- Planet wheel for the two-stage gearbox of a powered leg joint. Both stages use it, three to a stage.
- Meshes with an 18-tooth sun and a 78-tooth ring: module 0.8, 20° pressure angle, centre distance 19.2 mm.
- Turns on a drawn-cup needle bearing, 10 mm outside and 9 mm long, pressed into it.
- Room: 10.5 mm between the faces on either side, of which a shim takes 0.5 mm.
- Worst load: 100 N m at the output, shared by three planets, so 1,740 N on each bearing and 870 N on each of two meshes. 45 N m is the lasting value.
- Teeth are loaded on both flanks and run in grease at up to about 250 rpm.
- Demand: 3,600 a year.

With sun and ring given, the wheel has (78 − 18) / 2 = 30 teeth and a 25.6 mm tip diameter. What remains is width and steel.

At 9 mm wide it matches its bearing and leaves 1 mm of free room beside the shim. A tooth then sees 870 / (9 × 0.8 × 0.36) = 336 MPa at peak and about 150 MPa at the lasting torque. Since each tooth bends both ways, I choose 16MnCr5 and case-harden it. The case is kept to 0.2 mm, because teeth of module 0.8 are only 1.2 mm thick and need a tough core.

At 3,600 a year the teeth are hobbed on turned blanks. Tooth thickness is reduced by 0.05 mm for backlash. The bore is 9.988 mm, a press fit for the needle cup, with a 0.3 mm lead-in at both ends. A 6 mm rim lies under the teeth.

The part in CadQuery (millimetres):

```python
"""Planet."""

import math
import cadquery as cq

MODULE = 0.8
PLANET_TEETH = 30
BACKLASH = 0.05
PLANET_W = 9
NEEDLE_D = 10
NEEDLE_SEAT = NEEDLE_D - 0.012  # N6


def teeth(count, root, tip, thickness):
    """An involute outline of 20 degrees between two radii, with that tooth thickness on the pitch circle and a tooth on +x."""
    pitch = MODULE * count / 2
    base = pitch * math.cos(math.radians(20))
    involute = lambda r: math.tan(math.acos(min(base / r, 1))) - math.acos(min(base / r, 1))
    half = lambda r: thickness / 2 / pitch + involute(pitch) - involute(r)
    at = lambda r, a: (r * math.cos(a), r * math.sin(a))
    step, middle = 2 * math.pi / count, (root + tip) / 2 + 0.1
    outline = cq.Workplane("XY").moveTo(*at(root, -half(root)))
    for a in (k * step for k in range(count)):
        if a > 0:
            outline = outline.lineTo(*at(root, a - half(root)))
        outline = (
            outline.threePointArc(at(middle, a - half(middle)), at(tip, a - half(tip)))
            .lineTo(*at(tip, a + half(tip)))
            .threePointArc(at(middle, a + half(middle)), at(root, a + half(root)))
        )
    return outline.close()


def gear(count):
    return teeth(count, MODULE * (count / 2 - 1.25), MODULE * (count / 2 + 1), math.pi * MODULE / 2 - BACKLASH)


result = (
    gear(PLANET_TEETH)
    .extrude(PLANET_W)
    .faces(">Z")
    .workplane(origin=(0, 0, 0))
    .hole(NEEDLE_SEAT)
    .edges(cq.selectors.BoxSelector((-1, -1, -1), (1, 1, PLANET_W + 1)))  # both rims of the bore
    .chamfer(0.3)
)
```
